Design the front half of a toy robot's torso; 100,000 a year. It closes on a finished rear half. Datum: the hip axis, on the seam and the centre plane.

- Rear half: holes for 2.3 mm tapping screws, with 4.6 mm sockets, at ±29.9 / 50 up and ±21.4 / 19.3 up.
- Shoulder journals: 9 mm, 67 up, in half-bearings 1.3 thick that start 20 and 33.2 out. The lever on each one's inner end starts 15.9 out and must not slip off inward; a 3 mm wire grommet, 13.2 to 15.7 out, is to be gripped.
- Each arm has a stop finger, radius 7.4 to 14 and 36° wide, in the side wall 39 out. It stands above the journal when the arm hangs. It must stop 60° each way from hanging.
- Neck: 18 x 14, through the roof 88 up.
- Hip rod: 4 mm, out through both sides.
- Gearbox: front wall 19.8 ahead, to be steadied 60 up.
- Leg levers: 10 wide and 3.8 thick, they come up through the underside 23 to 26.8 out, and swing 8°. A forced one, 14.6 to 17 out at its upper end, must stop at 8.5° and presses with 81 N, 37 up.

It must survive 850 mm drops.

This half has to close many seats at once, so I face every one of them toward the seam and let a single straight pull form them all. It is an injection moulded ABS shell, tough enough for the drops, with 1.4 mm walls and 1.6 at the arm flanges.

Four bosses take the screws. Each ends in a 4.4 mm spigot, 1 mm high, that enters the rear half's socket and locates the two. Ribs with half-round seats complete the shoulder bearings at 9.2 mm, 0.2 over the journal. A third rib on each side, 0.2 mm from the shoulder lever, keeps it on and squeezes the grommet to 2.5 mm. Windows in the underside let the leg levers through.

Each side wall has a sector open to 78 degrees from upright: 60 of travel plus half of the 36 degree finger. Its end stops the arm's backward swing, and the rear half stops the forward one.

Two ribs 1.4 mm thick, cut to the slope of a lever at 8.5 degrees, take a forced leg. Over 6 mm of height, 81 N gives about 10 MPa. A cross rib ends 0.1 mm from the gearbox. The hip rod's half-holes are 4.1 mm. Raised plates dress the chest.

The model, in build123d:

```python
"""Torso front. x is across, y ahead of the seam and z up from the ground; the hip axis is at z = 103."""

import math
from bisect import bisect
from functools import cache
from itertools import accumulate
from build123d import *

WALL = 1.4
FLANGE_WALL = 1.6
DRAFT = math.tan(math.radians(1))
CORE_DRAFT = math.tan(math.radians(0.7))
PLAY = 0.2  # moulded running fits
HIP_Z = 103
LEG_X = 29.5
CRANK_Z = HIP_Z + 18
SHOULDER_Z = 170
ARM_PIN_Z = HIP_Z + 40  # the leg lever's pin swings the arm 11.5 degrees each way
ARM_REACH = 60  # an arm is posed by hand so far each way from hanging, until its finger meets the torso
PILOT_D = 1.95
PILOT_DEPTH = 14.5
BOSS_D = 5.2
SPIGOT_D = 4.4
SPIGOT_H = 1
BACK_Y = -33
TORSO_TOP = 191.3
PACK = [(BACK_Y, [(32.8, 190.1), (32.8, 129.2), (26, 129.2), (24, 129.3)]),
        (-31.8, [(34, TORSO_TOP), (34, 128.1), (26, 128.1), (24, 128.5)]),
        (-25.5, [(34.1, 191.4), (34.1, 123.2), (26.5, 123.2), (24, 125.4)]),
        (0, [(34.4, 191.7), (34.4, 122.9), (26.2, 122.9), (23.7, 125.1)]),
        (12, [(34.2, 191.5), (34.2, 123.1), (26.4, 123.1), (23.9, 125.3)]),
        (18, [(31, 187), (28, 131), (22, 130), (19, 130.5)])]
PACK_CORNERS = [3, 2.5, 0, 0]
CHEST = [(126, -17, 17, -6, 14, 3), (136, -23, 23, -8, 21.5, 3), (150, -27, 27, -10, 24.6, 3), (168, -31, 31, -10, 25.5, 3.2),
         (181, -30, 30, -10, 23.5, 3.2), (189, -24, 24, -8, 16, 3)]
BREAST_PLATE = [(2.5, 184), (22, 184), (26, 172), (21.5, 158), (11, 156), (11, 169), (2.5, 175.5)]
BELLY_RIBS = [(150, 15), (143, 13), (136, 11)]  # height, half width
BADGE_Z, BADGE_D = 164, 15
SIDE_X = 39  # the flange that each arm turns on
FLANGE = [(28, -22, 21, 130, 190, 2.2), (34.5, -21.3, 20.5, 134, 188.8, 2.2), (37, -20.3, 19.8, 140.5, 188, 2.1),
          (SIDE_X - 0.4, -18.8, 18.8, 146, 187.2, 2.1)]
WAIST = [(114, -26.3, 26.3, -16, 17, 3.2), (130, -26.9, 26.9, -16.5, 17.5, 3.2)]
BELT_Z = 110.8
BELT = [(BELT_Z, -29.5, 29.5, -19, 19, 3.4), (116.5, -30.2, 30.2, -19.6, 19.6, 3.4), (119.3, -29.3, 29.3, -18.9, 18.9, 3.4),
        (120.6, -27.3, 27.3, -17.2, 17.8, 3.3)]
PELVIS_Z, PELVIS_R, PELVIS_X = 98.5, 18, 20.3
LOIN = [(75.1, -4.5, 4.5, -5, 5, 3), (76.5, -8, 8, -10, 10, 4), (79, -9.8, 9.8, -13.5, 13.5, 5), (86, -11.3, 11.3, -18, 18, 6),
        (93, -12.8, 12.8, -20.3, 20.3, 6), (103, -15.3, 15.3, -21.5, 21.5, 6), (113.5, -17.8, 17.8, -21.6, 21.6, 6), (115.8, -16, 16, -20.6, 20.6, 6)]
LOIN_PLATES = [[(7.8, 111.8), (10.5, 108.1), (8.4, 104.9)], [(9, 100.1), (6.6, 94.6)]]
BUCKLE = [(6, 118.5), (9, 114), (6, 109.5)]
RELIEF = 0.8
TORSO_SCREWS = [(s * x, z) for x, z in ((29.9, 153), (21.4, 122.3)) for s in (-1, 1)]
HEAD = [(192.4, -21, 21, -18, 18, 2.3), (194.5, -25, 25, -20.8, 21, 2.3), (199, -26.6, 26.6, -22.3, 23, 2.3), (204, -26.8, 26.8, -22.6, 23.6, 2.3),
        (212, -25.2, 25.2, -21.2, 22.5, 2.2), (217, -22.1, 22.1, -18.6, 20, 2.2), (221, -18.3, 18.3, -14.6, 16, 2.1),
        (224, -12.5, 12.5, -9.5, 10.5, 2), (225.4, -5, 5, -4, 4.5, 2)]
MOTOR_Z = 146.5
ROD_D = 4
CASE = [(-15.2, 92.8), (1, 92.8), (11, 105), (11, 128), (13.6, 131.5), (13.6, 142), (19.8, 144.6), (19.8, 173.1), (-10.5, 173.1), (-10.5, 112),
        (-15.2, 101.5)]  # y, z
CRADLES = [MOTOR_Z + 4, MOTOR_Z + 16]
CRANK_X = 14.4
BAR_T = 3.8
BAR_W = 10
LEVER_T, LEVER_W, LEVER_END_W = 2.4, 9.6, 6.6
LEVER_X = -6.5  # the leg lever's inner face, from the leg's seam
SLOT_X = CRANK_X + 0.2 - LEG_X  # and that of its upper part, beside the crank
LEVER_WINDOW = (LEG_X + LEVER_X - 0.35, LEG_X + LEVER_X + BAR_T + 0.35)  # in the belt's underside
JOG_Z = 113.4
BACKSTOP_ANGLE, BACKSTOP_Z = 8.5, (137, 143)  # ribs in the torso stop a forced leg just past its stroke
FORK_X = SLOT_X + LEG_X + LEVER_T + 0.3
HUB_D = 9
BEARING_X, OUTER_BEARING_X = FORK_X + LEVER_T + 0.3, 33.2  # the ribs in the torso that carry the shoulder hub
KEEPER_X = FORK_X - 1.6  # the rib in the torso that keeps the shoulder lever on its hub
STOP_R, STOP_ANGLE = (7.4, 14), 36  # the arm's stop, which runs in a sector of the torso's wall
NECK = (9, 7)  # half width, half depth
NECK_FLANGE = (188.5, 190)
GROMMET_SEAT = 2.5


def spot(along, t, a, b):
    """The point at t along an axis, with a and b on the other two axes in the order x, y, z."""
    return Vector({"x": (t, a, b), "y": (a, t, b), "z": (a, b, t)}[along])


def oval(along, t, a0, a1, b0, b1, fullness):
    """A smooth closed section. It is widest on the seam, where it crosses one."""
    p = 1 - 0.134 * (2 / fullness) ** 2.4
    reach = (4 + 2 * p) / 6
    q = (48 * reach * 2 ** (-1 / fullness) - 1) / 23 - p
    quarter = [(p, q), (q, p), (0, 1)]
    unit = [(u * c - v * s, u * s + v * c) for c, s in ((1, 0), (0, 1), (-1, 0), (0, -1)) for u, v in quarter]

    def across(u, lo, hi):
        mid = 0 if lo < -2.5 and hi > 2.5 else (lo + hi) / 2
        return mid + u / reach * (hi - mid if u > 0 else mid - lo)

    poles = [spot(along, t, across(u, a0, a1), across(v, b0, b1)) for u, v in unit]
    edges = []
    for first in (0, 3, 6, 9):
        a, b, *between, c, d = [poles[(first + k) % 12] for k in range(-1, 5)]
        start, end = (a + b * 4 + between[0]) / 6, (between[-1] + c * 4 + d) / 6
        net = [start, (b * 2 + between[0]) / 3, *between, (between[-1] + c * 2) / 3, end]
        edges.append(Edge.make_bspline(net, [0, 0, 0, 0, 1, 2, 3, 3, 3, 3], 3))
    return Wire(edges)


def eased(rows, count):
    """Rows at even steps on curves that pass through the given ones without overshoot."""
    steps = [math.hypot(b[0] - a[0], max(abs(v - u) for u, v in zip(a[1:5], b[1:5]))) for a, b in zip(rows, rows[1:])]
    rates = [[(v - u) / h for u, v in zip(a, b)] for a, b, h in zip(rows, rows[1:], steps)]
    slopes = [rates[0], *([2 * p * q / (p + q) if p * q > 0 else 0 for p, q in zip(a, b)] for a, b in zip(rates, rates[1:])), rates[-1]]
    run, out = [0, *accumulate(steps)], []
    for i in range(count):
        k = min(bisect(run, s := run[-1] * i / (count - 1)), len(steps)) - 1
        t, h = (s - run[k]) / steps[k], steps[k]
        out.append(tuple((1 + 2 * t) * (1 - t) ** 2 * a + t * (1 - t) ** 2 * h * p + t * t * (3 - 2 * t) * b + t * t * (t - 1) * h * q
                         for a, b, p, q in zip(rows[k], rows[k + 1], slopes[k], slopes[k + 1])))
    return out


def as_runs(rows):
    return rows if isinstance(rows[0], list) else [rows]


def inner(rows, wall):
    """The rows of the room that a wall leaves inside a body."""
    fine = eased([row for run in as_runs(rows) for row in run], 160)
    first, last, out = fine[0][0] + wall, fine[-1][0] - wall, []
    for i in range(41):
        t = first + (last - first) * (1 - math.cos(math.pi * i / 40)) / 2
        near = [(r, math.sqrt(wall ** 2 - (r[0] - t) ** 2)) for r in fine if abs(r[0] - t) < wall]
        a0, b0 = (max(r[k] + d for r, d in near) for k in (1, 3))
        a1, b1 = (min(r[k] - d for r, d in near) for k in (2, 4))
        if min(a1 - a0, b1 - b0) > 2:
            out.append((t, a0, a1, b0, b1, near[len(near) // 2][0][5]))
    return out


def grown(rows, by):
    """The rows of a body that stands so much proud of another."""
    return [[(t, a0 - by, a1 + by, b0 - by, b1 + by, n) for t, a0, a1, b0, b1, n in run] for run in as_runs(rows)]


def body(rows, along="z", pull="y"):
    """A smooth solid through rows; a list of lists of rows has a crease between the lists. Its ends have draft along the pull, if it has one."""
    runs = [eased(run, 12 if len(run) < 6 else 16) if len(run) > 2 else run for run in as_runs(rows)]
    if pull:
        def ridge(row, way):
            t, *spans, n = row
            k = 2 * "xyz".replace(along, "").index(pull)
            lo, hi = spans[k:k + 2]
            mid = (lo + hi) / 2 * (lo > -2.5 or hi < 2.5)
            spans = [v + by for v, by in zip(spans, (1.2, -1.2, 1.2, -1.2))]
            spans[k:k + 2] = mid - 0.5, mid + 0.5
            return [(t + way * DRAFT * (hi - lo) / 2, *spans, n)]

        runs = [ridge(runs[0][0], -1), *runs, ridge(runs[-1][-1], 1)]
    wires = [[oval(along, *row) for row in run] for run in runs]
    straight = [run for run in wires if len(run) == 2] + [[a[-1], b[0]] for a, b in zip(wires, wires[1:])]
    faces = [face for run in wires if len(run) > 2 for face in Shell.make_loft(run).faces()]
    faces += [Face.make_surface_from_curves(*edges) for a, b in straight for edges in zip(a.edges(), b.edges())]
    return Solid(Shell(faces + [Face(wires[0][0]), Face(wires[-1][-1])]))


def both(half):
    """A symmetric outline from its right half."""
    return [*half, *((-a, b) for a, b in reversed(half))]


def inset(points, by):
    """The outline whose sides lie so much further in."""
    turn = math.copysign(1, sum(a[0] * b[1] - a[1] * b[0] for a, b in zip(points, points[1:] + points[:1])))
    out = []
    for before, here, after in zip(points[-1:] + points[:-1], points, points[1:] + points[:1]):
        u, v = (Vector(here) - Vector(before)).normalized(), (Vector(after) - Vector(here)).normalized()
        shift = Vector(-u.Y - v.Y, u.X + v.X) * (turn * by / (1 + u.dot(v)))
        out.append((here[0] + shift.X, here[1] + shift.Y))
    return out


def outline(along, t, points, radii=0):
    """A closed outline across an axis, with rounded corners."""
    radii = radii if isinstance(radii, list) else [radii] * len(points)
    corners = [spot(along, t, a, b) for a, b in points]
    bends = []
    for before, here, after, r in zip(corners[-1:] + corners[:-1], corners, corners[1:] + corners[:1], radii):
        u, v = (before - here).normalized(), (after - here).normalized()
        half = math.acos(u.dot(v)) / 2
        bends.append([here + u * (r / math.tan(half)), here + (u + v).normalized() * (r / math.sin(half) - r),
                      here + v * (r / math.tan(half))] if r else [here])
    edges = []
    for bend, following in zip(bends, bends[1:] + bends[:1]):
        edges += [Edge.make_three_point_arc(*bend)] if len(bend) > 1 else []
        edges.append(Edge.make_line(bend[-1], following[0]))
    return Wire(edges)


def slab(points, along, *levels, radii=0):
    """An outline drawn along an axis; each level is a place, or (place, inset)."""
    levels = [level if isinstance(level, tuple) else (level, 0) for level in levels]
    radii = radii if isinstance(radii, list) else [radii] * len(points)
    return Solid.make_loft([outline(along, t, inset(points, by), [max(r - by, 0.2) * (r > 0) for r in radii]) for t, by in levels], ruled=True)


def drafted(points, along, wide, narrow, radii=0, draft=DRAFT):
    """An outline that has its size at one place and tapers toward another."""
    return slab(points, along, wide, (narrow, abs(wide - narrow) * draft), radii=radii)


def flared(points, along, narrow, wide, radii=0, draft=DRAFT):
    """An outline that has its size at one place and widens toward another."""
    return drafted(points, along, narrow, wide, radii, -draft)


def rect(a0, a1, b0, b1):
    return [(a0, b0), (a1, b0), (a1, b1), (a0, b1)]


def ring(section, along, a=0, b=0):
    """A closed section of (place along the axis, radius), revolved about the axis through a, b."""
    face = Face(Wire.make_polygon([spot(along, t, a + r * 0.6, b + r * 0.8) for t, r in section]))
    return Solid.revolve(face, 360, Axis(spot(along, 0, a, b), spot(along, 1, 0, 0)))


def turned(profile, along, a=0, b=0):
    """A round body that is solid up to its axis."""
    first, last = profile[0], profile[-1]
    return ring([(first[0], 0)] * (first[1] > 0) + list(profile) + [(last[0], 0)] * (last[1] > 0), along, a, b)


def peg(d, along, a, b, start, end, draft=0):
    """A round pin or hole of size d at its start, that widens by the draft toward its end."""
    return turned([(start, d / 2), (end, d / 2 + abs(end - start) * draft)], along, a, b)


def polar(r, angle):
    return r * math.cos(math.radians(angle)), r * math.sin(math.radians(angle))


def side_of(along, way, at=0):
    """All that lies on one side of a seam."""
    return slab(rect(-300, 300, -300, 300), along, at, at + way * 300)


def plate(rows, height, points, way, past=3):
    """A bevelled plate of that outline (x, z) that stands proud of a body's front (way 1) or back (-1)."""
    fine = eased([row for run in as_runs(rows) for row in run], 120)

    def depth(x, z):
        _, x0, x1, y0, y1, n = min(fine, key=lambda row: abs(row[0] - z))
        return (y1 if way > 0 else -y0) * max(1 - abs((2 * x - x0 - x1) / (x1 - x0)) ** n, 0) ** (1 / n)

    steps = [math.ceil(math.dist(a, b) / 8) for a, b in zip(points, points[1:] + points[:1])]

    def divided(by):
        corners = inset(points, by)
        return [(a[0] + (b[0] - a[0]) * k / n, a[1] + (b[1] - a[1]) * k / n)
                for a, b, n in zip(corners, corners[1:] + corners[:1], steps) for k in range(n)]

    depths, under, over = [depth(*p) for p in divided(0)], 0.8, height + 0.6
    rims = [(-under - 0.2, [-past] * len(depths)), (-under, [max(d - under, 0.5 - past) for d in depths]),
            (over, [max(d, 1 - past) + over for d in depths]), (over + 0.3, [45] * len(depths))]
    wires = [Wire.make_polygon([(x, way * y, z) for (x, z), y in zip(divided(by * 0.85), ys)]) for by, ys in rims]
    return body(grown(rows, height), pull=None) & Solid.make_loft(wires, ruled=True)


def boss(along, a, b, way, face=0, past=1.5):
    start, floor, end = (face + way * t for t in (-past, PILOT_DEPTH, 30))
    return ring([(floor, 0), (floor, PILOT_D / 2 - (PILOT_DEPTH + past) * CORE_DRAFT), (start, PILOT_D / 2), (start, BOSS_D / 2),
                 (end, BOSS_D / 2 + 30 * CORE_DRAFT), (end, 0)], along, a, b)


def spigot(along, a, b, way):
    return turned([(way * 0.4, SPIGOT_D / 2), (way * (0.3 - SPIGOT_H), SPIGOT_D / 2), (-way * SPIGOT_H, SPIGOT_D / 2 - 0.3)], along, a, b)


def pair(shape):
    return [shape, shape.mirror(Plane.YZ)]


def pack(wall=0):
    places = [y + wall * shift for (y, _), shift in zip(PACK, (1, 0.45, 0.4, 0, -0.4, -1))]
    radii = [max(r - wall, 0.8) * (r > 0) for r in PACK_CORNERS]
    return Solid.make_loft([outline("y", y, inset(both(half), wall), radii + radii[::-1]) for y, (_, half) in zip(places, PACK)], ruled=True)


def pelvis(wall=0):
    x, r = PELVIS_X - PELVIS_R * DRAFT - wall, PELVIS_R - 0.2 - wall
    return body([(s * x, -r, r, PELVIS_Z - r, PELVIS_Z + r, 2) for s in (-1, 1)], "x")


def neck(play, *heights, pull=None):
    return body([[(z, -NECK[0] - play, NECK[0] + play, -NECK[1] - play, NECK[1] + play, 3.2)] for z in heights], pull=pull)


@cache
def torso_skin():
    with BuildPart() as skin:
        add(pack())
        add(pair(body(FLANGE, "x")))
        add(body(WAIST))
        add(body(BELT))
        add(pelvis())
        add(body(LOIN))
    return skin.part


@cache
def torso_room():
    with BuildPart() as room:
        add(pack(WALL))
        add(pair(body(inner(FLANGE, FLANGE_WALL), "x")))
        for rows in (WAIST, BELT, LOIN):
            add(body(inner(rows, WALL)))
        add(pelvis(WALL))
        # Openings on the seam: neck, shoulder bearings, the sectors that stop the arms, hip rod, and the windows that the leg levers rock in
        add(neck(PLAY, NECK_FLANGE[0], HEAD[0][0] + 1))
        add(pair(peg(HUB_D + PLAY, "x", 0, SHOULDER_Z, SIDE_X - 4, SIDE_X + 1)))
        arc = [polar(STOP_R[1] + 0.4, 90 + (ARM_REACH + STOP_ANGLE / 2) * k / 11) for k in range(-11, 12, 2)]
        add(pair(slab([(y, SHOULDER_Z + z) for y, z in [(0, 0), *arc]], "x", SIDE_X - 3.5, SIDE_X + 1.5)))
        add(peg(ROD_D + 0.1, "x", 0, HIP_Z, -PELVIS_X - 0.5, PELVIS_X + 0.5))
        add(pair(drafted(rect(*LEVER_WINDOW, -BAR_W / 2 - 2.4, BAR_W / 2 + 2.4), "z", JOG_Z + 0.4, BELT_Z - 1.2, 1.4)))
    return room.part


def shoulder_bearings(way):
    """On each side two ribs carry the shoulder hub, the outer one tied to the roof; a third keeps the lever on and squeezes the grommet."""
    with BuildPart() as ribs:
        for x, hole, below, above in ((OUTER_BEARING_X, HUB_D + PLAY, 7.5, 19), (BEARING_X, HUB_D + PLAY, 8, 8), (KEEPER_X - 1.3, GROMMET_SEAT, 4, 4)):
            add(pair(flared(rect(x, x + 1.3, SHOULDER_Z - below, SHOULDER_Z + above), "y", -way * 0.5, way * 26, draft=CORE_DRAFT)))
            add(pair(peg(hole, "x", 0, SHOULDER_Z, x - 0.5, x + 1.8)), mode=Mode.SUBTRACT)
    return ribs.part


def gearbox_rib(face, root):
    return flared(rect(-9, 9, CRADLES[1], CRADLES[1] + 1.2), "y", face, root, draft=CORE_DRAFT)


def backstops(way):
    """The ribs that the leg levers' upper ends meet when a leg is forced past its stroke."""
    x, turn = LEG_X + SLOT_X + LEVER_T / 2, math.radians(BACKSTOP_ANGLE)
    edge = [(LEVER_W / 2, CRANK_Z + 6 - HIP_Z), (LEVER_END_W / 2, ARM_PIN_Z - HIP_Z)]
    (y0, z0), (y1, z1) = ((w * math.cos(turn) + h * math.sin(turn), HIP_Z + h * math.cos(turn) - w * math.sin(turn)) for w, h in edge)
    with BuildPart() as ribs:
        add(pair(flared(rect(x - 0.7, x + 0.7, *BACKSTOP_Z), "y", way * 7, way * 26, draft=CORE_DRAFT)))
        add(slab(both([(y0, z0), (2 * y1 - y0, 2 * z1 - z0)]), "x", -30, 30), mode=Mode.SUBTRACT)
    return ribs.part


def torso_front_outer():
    with BuildPart() as outer:
        add(torso_skin())
        add(body(CHEST))
        add(pair(plate(CHEST, 1.1, BREAST_PLATE, 1, -10)))
        add([plate(CHEST, RELIEF, both([(w, z + 2.6), (w - 1.5, z - 2.6)]), 1, -10) for z, w in BELLY_RIBS])
        add(turned([(24.2, BADGE_D / 2 + 1), (26.6, BADGE_D / 2 - 0.6), (26.6, BADGE_D / 2 - 1.8), (25.8, BADGE_D / 2 - 2.6), (26.6, 2), (26.7, 0)],
                   "y", 0, BADGE_Z))
        add(slab(both(BUCKLE), "y", 18.5, (21.9, 0.1), (22.7, 0.9)))
        add(plate(LOIN, RELIEF, both(LOIN_PLATES[1]), 1, -10))
        add(side_of("y", -1), mode=Mode.SUBTRACT)
        add([spigot("y", x, z, 1) for x, z in TORSO_SCREWS])
    return outer.part


def torso_front_hollow():
    with BuildPart() as hollow:
        add(torso_room())
        add(body(inner(CHEST, WALL)))
        add(pair(plate(inner(CHEST, WALL), 1, inset(BREAST_PLATE, 1.6), 1, -10)))
        add(shoulder_bearings(1), mode=Mode.SUBTRACT)
        add(backstops(1), mode=Mode.SUBTRACT)
        add(gearbox_rib(CASE[7][0] + 0.1, 27), mode=Mode.SUBTRACT)
        add([boss("y", x, z, 1) for x, z in TORSO_SCREWS], mode=Mode.SUBTRACT)
    return hollow.part


outer = torso_front_outer()
hollow = torso_front_hollow()

with BuildPart() as piece:
    add(outer)
    add(hollow, mode=Mode.SUBTRACT)

result = piece.part
```
